This is the housing of a small 12 V brushed motor. It bolts to the customer's plate, holds the front bearing and magnets, and returns the magnets' flux. Positions count rearward from the mounting face.

- Plate: 13 mm hole, two M3 screws 25 mm apart.
- Bearing: 10.56 mm diameter, pressed in from -3.3 to 1.2 mm; its 7.9 mm nose points forward. Radial load 6.3 N.
- Two magnets, 33.4 mm outside, from 4.7 to 32.7 mm, centred 90° from the screws. They must not slide forward.
- Two wire springs between the magnets hook outward into the wall at 9.7 mm, in line with the screws.
- End cap: 34.16 mm diameter, 1 mm thick, front at 47.8 mm, with a 3 mm key on one magnet's centre line. It is fitted last and stays for good.
- Fan blades at 34.6 to 38.6 mm blow outward; air enters at the front.
- Flux 0.19 mWb, half each side. Torque 0.13 N m.
- Diameter up to 40 mm. Indoor air. 500,000 a year.

Flux, a pilot and two bearing-grade seats in one piece point to a deep-drawn can in DC01, zinc plated. A 1.2 mm wall gives about 61 mm² for half the flux, or 1.6 T; much thinner would saturate.

The boss is 12.9 mm outside, so it enters the 13 mm hole even after plating and pressing in the bearing. Its mouth narrows to 8.2 mm, leaving a lip that stops the bearing. Each M3 hole is flanged 0.8 mm inward for 2 mm of thread.

Four half-moon lances, pushed 1.4 mm into the bore, give the magnets square stops at 4.7 mm without extra parts. Half-round eyes with their flat edge at 11 mm catch the springs. Two windows, 17 mm across and 6.2 mm along the can, face the fan; four kidney vents let air in.

At the rear the bore steps out to 34.2 mm, with a notch for the key. Four stakes 2.2 mm wide close over the cap.

CAD program (CadQuery, mm):

```python
"""Can."""

import math
import cadquery as cq

CAN_D = 35.8
CAN_L = 50
WALL = 1.2  # returns the magnets' flux
CAN_R = CAN_D / 2
BORE_R = CAN_R - WALL
CAN_CORNER = 2.2
BOSS_D = 12.9  # pilot of the RS-540/545 mounting face: under 13 with its zinc and the bush pressed in
BOSS_H = 4.5
BOSS_CORNER = 1.1
COINED_R = 0.2  # inside the restruck corners
BOSS_MOUTH_D = 8.2
GROOVE_DEPTH = 0.4
GROOVE_FLOOR_R = 7.4
GROOVE_SLOPE = 30
GROOVE_CORNER = 0.5
SCREW_D = 3  # RS-540/545 mounting face: 2 x M3, 25 apart
SCREW_SPACING = 25
SCREW_COLLAR_D = 3.7
SCREW_COLLAR_H = 0.8  # flanged inward from the hole's own metal, for four turns of thread
SCREW_MOUTH_D = 3.3
VENT_R = 12.1
VENT_W = 4
VENT_ANGLE = 46
VENT_ARC = 21
VENT_ANGLES = (VENT_ANGLE, 180 - VENT_ANGLE, 180 + VENT_ANGLE, -VENT_ANGLE)
DIE_ROLL = 0.25  # rounded edge of the vents and of the boss's mouth
WINDOW_Z = 35.1
WINDOW_W = 6.2
WINDOW_L = 17
LANCE_R = 2.2
LANCE_DEPTH = 1.4
MAGNET_STOP_Z = 4.7
MAGNET_STOP_ANGLE = 25
EYE_Z = 11
EYE_R = 2.1
CAP_Z = 47.8  # step in the can's mouth
SEAT_D = 34.2  # ironed on one punch with the bush's seat
MOUTH_CHAMFER, MOUTH_ANGLE = 0.3, 30
MOUTH_R = SEAT_D / 2 + MOUTH_CHAMFER * math.tan(math.radians(MOUTH_ANGLE))
MOUTH_LINE = [(BORE_R, CAP_Z), (SEAT_D / 2, CAP_Z), (SEAT_D / 2, CAN_L - MOUTH_CHAMFER), (MOUTH_R, CAN_L)]
BAND_Z, BAND_R, BAND_DEPTH = 47.6, 2, 0.1  # shallow ring outside the step
STAKES = 4
STAKE_W = 2.2
STAKE_T = 0.5
STAKE_L = 1.8
KEY_W = 3  # sets the brushes to the magnets
KEY_PLAY = 0.2
CAP_T = 1


def rounded(corners):
    """A face through corners (x, y) or (x, y, radius)."""
    outline = cq.Sketch().polygon([corner[:2] for corner in corners + corners[:1]])
    for x, y, radius in (corner for corner in corners if len(corner) == 3):
        outline = (
            outline.reset()
            .vertices(cq.selectors.NearestToPointSelector((x, y, 0)))
            .fillet(radius)
        )
    return outline.reset()


def can_line(depth):
    """Corners (r, z, radius) of the can's front, at a depth under its outer skin."""
    shift = depth * math.tan(math.radians(GROOVE_SLOPE / 2))
    groove_edge = GROOVE_FLOOR_R + GROOVE_DEPTH / math.tan(math.radians(GROOVE_SLOPE))
    return [(BOSS_D / 2 - depth, depth - BOSS_H, max(BOSS_CORNER - depth, COINED_R)),
            (BOSS_D / 2 - depth, depth + GROOVE_DEPTH, GROOVE_CORNER + depth),
            (GROOVE_FLOOR_R + shift, depth + GROOVE_DEPTH, GROOVE_CORNER + depth),
            (groove_edge + shift, depth, max(BOSS_CORNER - depth, COINED_R)),
            (CAN_R - depth, depth, CAN_CORNER - depth)]


def front_vent():
    """Cutter for one vent, on +X."""
    c, s = math.cos(math.radians(VENT_ARC / 2)), math.sin(math.radians(VENT_ARC / 2))
    inner, outer = VENT_R - VENT_W / 2, VENT_R + VENT_W / 2
    tip_x, tip_y = VENT_R * c - VENT_W / 2 * s, VENT_R * s + VENT_W / 2 * c
    return (
        cq.Workplane("XY")
        .moveTo(inner * c, -inner * s)
        .threePointArc((inner, 0), (inner * c, inner * s))
        .threePointArc((tip_x, tip_y), (outer * c, outer * s))
        .threePointArc((outer, 0), (outer * c, -outer * s))
        .threePointArc((tip_x, -tip_y), (inner * c, -inner * s))
        .close()
        .extrude(WALL)
    )


def drawn_can():
    """The can before it is lanced and staked."""
    section = rounded([(BOSS_MOUTH_D / 2, -BOSS_H, DIE_ROLL), *can_line(0), (CAN_R, CAN_L), *MOUTH_LINE[::-1],
                       *can_line(WALL)[::-1], (BOSS_MOUTH_D / 2, WALL - BOSS_H)])
    can = cq.Workplane("XZ").placeSketch(section).revolve(360, (0, 0, 0), (0, 1, 0))

    vent = front_vent()
    for angle in VENT_ANGLES:
        can = can.cut(vent.rotate((0, 0, 0), (0, 0, 1), angle))
    can = (
        can.edges()
        .filter(lambda e: abs(e.Center().z) < 1e-3 and math.hypot(e.Center().x, e.Center().y) > VENT_R - VENT_W)
        .fillet(DIE_ROLL)
    )

    collars = (
        cq.Workplane("XY")
        .rarray(SCREW_SPACING, 1, 2, 1)
        .circle(SCREW_COLLAR_D / 2)
        .extrude(WALL + SCREW_COLLAR_H)
    )
    can = (
        can.union(collars)
        .copyWorkplane(cq.Workplane("YX"))
        .rarray(1, SCREW_SPACING, 1, 2)
        .cskHole(SCREW_D, SCREW_MOUTH_D, 90, depth=WALL + SCREW_COLLAR_H)
    )

    band = (
        cq.Workplane("XZ")
        .moveTo(CAN_R + BAND_R - BAND_DEPTH, BAND_Z)
        .circle(BAND_R)
        .revolve(360, (0, 0, 0), (0, 1, 0))
    )
    # half-moon eyes for the magnet springs, pierced and not lanced
    eyes = (
        cq.Workplane("YZ")
        .moveTo(-EYE_R, EYE_Z)
        .threePointArc((0, EYE_Z - EYE_R), (EYE_R, EYE_Z))
        .close()
        .extrude(CAN_D, both=True)
    )
    # air outlets beside the fan
    windows = (
        cq.Workplane("YZ")
        .center(0, WINDOW_Z)
        .slot2D(WINDOW_L, WINDOW_W)
        .extrude(CAN_D, both=True)
    )
    # notch for the cap's key
    notch = cq.Workplane("XY", origin=(0, -CAN_R, CAP_Z)).box(
        KEY_W + KEY_PLAY, 4 * WALL, CAN_L - CAP_Z, centered=(True, True, False)
    )
    return can.cut(band).cut(eyes).cut(windows).cut(notch)


def lance(depth):
    """Half a ball on +X that reaches so deep under the can's skin; its sheared face looks to the rear."""
    return cq.Workplane("XY", origin=(CAN_R + LANCE_R - depth, 0, 0)).sphere(LANCE_R, angle1=-90, angle2=0)


stops = [pole + side * MAGNET_STOP_ANGLE for pole in (90, 270) for side in (-1, 1)]
bulge = lance(LANCE_DEPTH + WALL).intersect(
    cq.Workplane("XY").cylinder(CAN_L, CAN_R - WALL / 2).rotate((0, 0, 0), (0, 0, 1), 180)
)
dent = lance(LANCE_DEPTH)

can = drawn_can()
for angle in stops:  # half-moon stops for the magnets
    can = can.union(bulge.rotate((0, 0, 0), (0, 0, 1), angle).translate((0, 0, MAGNET_STOP_Z)))
    can = can.cut(dent.rotate((0, 0, 0), (0, 0, 1), angle).translate((0, 0, MAGNET_STOP_Z)))

# the rim is staked over the end cap
stakes = (
    cq.Workplane("XY", origin=(0, 0, CAP_Z + CAP_T))
    .polarArray(CAN_R - STAKE_L, 180 / STAKES, 360, STAKES)
    .box(STAKE_L - WALL / 2, STAKE_W, STAKE_T, centered=(False, True, False))
)
stake_gaps = (
    cq.Workplane("XY", origin=(0, 0, CAP_Z + CAP_T + STAKE_T))
    .polarArray(CAN_R - STAKE_L, 180 / STAKES, 360, STAKES)
    .box(2 * STAKE_L, STAKE_W, CAN_L - CAP_Z, centered=(False, True, False))
)

result = can.union(stakes).cut(stake_gaps)
```
